Could you do the small platform that holds the main switch, attitude sensor and radio in our robot fish? It lies across the top of the inner frame and slides into the hull with it.

Take x from the frame's front pair of screws, heights from the hull axis. The frame's two 6 mm strips have their top edges at 33 mm, with M3 threads at x = 0 and 64, 33 mm left and right of the middle. The switch is a threaded barrel, M8 × 20, worked by a 10 × 3 mm neodymium disc magnet outside the hull, at x = 2, 26 mm left and 58 mm up; it must stand upright at x = 2, 21 mm left, with its top at 49 mm. The attitude sensor is 24 × 16 mm and contains a compass; the radio is 22 × 14 mm. Both have two M3 screw holes 16 mm apart lengthwise and may go where they fit. The hull's bore is 112 mm. It is dry inside, loads are a few grams, and we need one.

A compass and a magnetic switch rule out steel, and the loads are tiny. A flat acetal plate, laser-cut, drilled and tapped, does the job.

It is 80 × 76 mm and 6 mm thick. The width covers both strips with 2 mm to spare on each side. On top of the frame its upper corners lie at 38 mm out and 39 mm up, or 54.5 mm from the axis, so they pass the 56 mm radius of the bore with 1.5 mm left.

The switch screws into an 8 mm threaded hole, where its height can be set, and a nut locks it 10 mm proud of the plate. The attitude sensor sits at x = 34, 15 mm to the right, and the radio at x = 58, 2 mm to the left. So they clear each other, the switch and the frame's screws. Their M3 threads go right through the plate, and four 3.4 mm holes take the frame's screws.

The switch's magnet is about 54 mm from the compass and adds some 0.2 mT there, four times the earth's field. Moving the sensor on the plate wouldn't cure that. The compass needs a range of at least 0.3 mT and must be calibrated in the hull with the magnet in place, or its heading will be wrong.

The model, in FreeCAD:

```python
"""Sensor bridge. x = 576 is the frame's front pair of screws, y runs to the right, and z = 0 is the underside, 33 mm above the hull's axis."""

import FreeCAD as App
import Part
from FreeCAD import Vector

CLEAR = {3: 3.4, 4: 4.5}
STRIP_T = 6
RAIL_Y = 30
RAIL_CORNER = 3
BRIDGE_X, BRIDGE_FEET = (570, 650), (576, 640)  # screwed on top of the rails
IMU_AT, RADIO_AT, MODULE_PITCH = (610, 15), (634, -2), 16
REED_Y = -21
REED_D = 8
SWITCH_X = 578


def slab(length, width, corner, z0, z1, at=(0, 0)):
    box = Part.makeBox(length, width, z1 - z0, Vector(at[0] - length / 2, at[1] - width / 2, z0))
    uprights = [e for e in box.Edges if abs(e.CenterOfMass.z - (z0 + z1) / 2) < 1e-6]
    return box.makeFillet(corner, uprights)


def holes(places, d, depth):
    """Holes down from each place."""
    return [Part.makeCylinder(d / 2, depth, Vector(x, y, z - depth)) for x, y, z in places]


def on(z, points):
    return [(x, y, z) for x, y in points]


def pair(x, pitch, y=0):
    return [(x - pitch / 2, y), (x + pitch / 2, y)]


MODULE_SCREWS = [at for x, y in (IMU_AT, RADIO_AT) for at in pair(x, MODULE_PITCH, y)]
REED_AT = (SWITCH_X, REED_Y)
BRIDGE_SCREWS = [(x, side * (RAIL_Y + STRIP_T / 2)) for x in BRIDGE_FEET for side in (-1, 1)]

bridge = slab(BRIDGE_X[1] - BRIDGE_X[0], 2 * (RAIL_Y + STRIP_T + 2), RAIL_CORNER, 0, STRIP_T, (sum(BRIDGE_X) / 2, 0))
bridge = bridge.cut(holes(on(STRIP_T, MODULE_SCREWS), 3, STRIP_T))
bridge = bridge.cut(holes(on(STRIP_T, [REED_AT]), REED_D, STRIP_T))
bridge = bridge.cut(holes(on(STRIP_T, BRIDGE_SCREWS), CLEAR[3], STRIP_T))

result = bridge
Part.show(result)
```
